Twelve wound segments form the stator ring of a ten-pole servo motor, each a pack of 100 sheets 0.5 mm thick made in one die; this is the sheet that closes a pack, and the next pack must not lock onto it. With the motor's axis as origin and the tooth along x, the sheet below offers three pegs, 1.62 mm across and 0.25 high, at (46.5, 0) and (56.5, ±7.5); an 84.8 mm rotor turns inside, a frame bored to 120 mm is shrunk outside, and the neighbours at 30° must slide in along the axis and stay hooked. The coil and its liner need the room from radius 44.4 to 53.5 beside a 10 mm tooth, an insulator's blade of 4.96 × 1.16 enters at radius 52.5, and a 3 mm pin at 59.3 may clock any segment. Yearly need: 480,000.

The sheet carries flux, so it is M400-50A, stamped in the pack's own die. Its three locks are pierced right through at 1.6 mm. The pegs below grip by 0.02 mm, and with no peg on top the next pack stays separate.

- **Bore and outside:** 86 mm leaves 0.6 mm to the rotor. The outside is 120.1 mm, for the shrink fit.
- **Tooth and yoke:** the yoke carries half the flux of the 10 mm tooth each way. It narrows from 6.3 mm beside the tooth to 4.7 mm at the joint, where the flux is about 7% denser than in the tooth.
- **Shoe:** 18 mm wide, which leaves a slot opening of about 4.4 mm.
- **Hook:** a round tongue of 1.19 mm radius on one side and a 1.2 mm groove on the other. They slide together along the axis but cannot pull apart.
- **Cut-outs:** a 5 × 1.2 slot for the blade and a notch in the back for the pin.

CAD program (CadQuery, mm):

```python
"""Stator end lamination."""

import math
import cadquery as cq

PIN_PLAY = 0.1
SLOTS = 12
SHEET = 0.5
STATOR_D, STATOR_BORE, TOOTH_W, SHOE_W, SHOE_BACK = 120, 86, 10, 18, 44.4
TONGUE_AT, TONGUE_R, TONGUE_OUT, TONGUE_PLAY = 57.8, 1.2, 0.7, 0.01
SHRINK = 0.1
STATOR_PIN_D = 3
STATOR_PIN_R = 59.3
KEY_SLOT, KEY_SLOT_AT = (5, 1.2), 52.5
STATOR_LOCK_D, STATOR_LOCKS = 1.6, [(46.5, 0), (56.5, 7.5), (56.5, -7.5)]  # half-sheared pegs that lock each sheet into the next
WIRE_PITCH = 1.35
ROWS = 6
LINER_T = 0.5  # the thinnest channel that can be drawn; creased film is half as thick
YOKE_FACE = SHOE_BACK + 2 * LINER_T + ROWS * WIRE_PITCH


def polar(radius, angle):
    return radius * math.cos(math.radians(angle)), radius * math.sin(math.radians(angle))


def spun(point, angle):
    return polar(math.hypot(*point), math.degrees(math.atan2(point[1], point[0])) + angle)


def lean(height, angle):
    return height * math.tan(math.radians(angle))


def discs(points, diameter):
    return cq.Workplane("XY").pushPoints(points).circle(diameter / 2).extrude(SHEET)


def segment_corners():
    """One T-shaped segment along +x, from its tooth's tip to the joint with its neighbour, for y > 0."""
    tip = math.sqrt((STATOR_BORE / 2) ** 2 - (SHOE_W / 2) ** 2)
    return [(tip, SHOE_W / 2), (SHOE_BACK, SHOE_W / 2), (SHOE_BACK, TOOTH_W / 2), (YOKE_FACE, TOOTH_W / 2), (YOKE_FACE, lean(YOKE_FACE, 180 / SLOTS))]


def segment():
    """The round tongue hooks into the next segment's groove, so that twelve slide together into a closed ring. The notch in the back takes the pin."""
    outer_r = (STATOR_D + SHRINK) / 2
    side = [*segment_corners(), polar(outer_r, 180 / SLOTS)]
    other_side = [(x, -y) for x, y in side[::-1]]
    return (
        cq.Workplane("XY")
        .polyline(side)
        .threePointArc((outer_r, 0), other_side[0])
        .polyline(other_side[1:], includeCurrent=True)
        .threePointArc((STATOR_BORE / 2, 0), side[0])
        .close()
        .extrude(SHEET)
        # the corners of the shoe and the tooth's root
        .edges("|Z")
        .edges(cq.selectors.BoxSelector((SHOE_BACK - 1, -SHOE_W / 2 - 1, -1), (YOKE_FACE + 1, SHOE_W / 2 + 1, SHEET + 1)))
        .fillet(0.5)
        .union(discs([spun((TONGUE_AT, TONGUE_OUT), 180 / SLOTS)], 2 * (TONGUE_R - TONGUE_PLAY)))
        .cut(discs([spun((TONGUE_AT, TONGUE_OUT), -180 / SLOTS)], 2 * TONGUE_R))
        .cut(discs([(STATOR_PIN_R, 0)], STATOR_PIN_D + PIN_PLAY))
    )


key_slot = cq.Workplane("XY").center(KEY_SLOT_AT, 0).slot2D(*KEY_SLOT).extrude(SHEET)

# The end sheet of a pack is pierced at each lock, which parts it from the next pack in the die.
result = segment().cut(key_slot).cut(discs(STATOR_LOCKS, STATOR_LOCK_D))
```
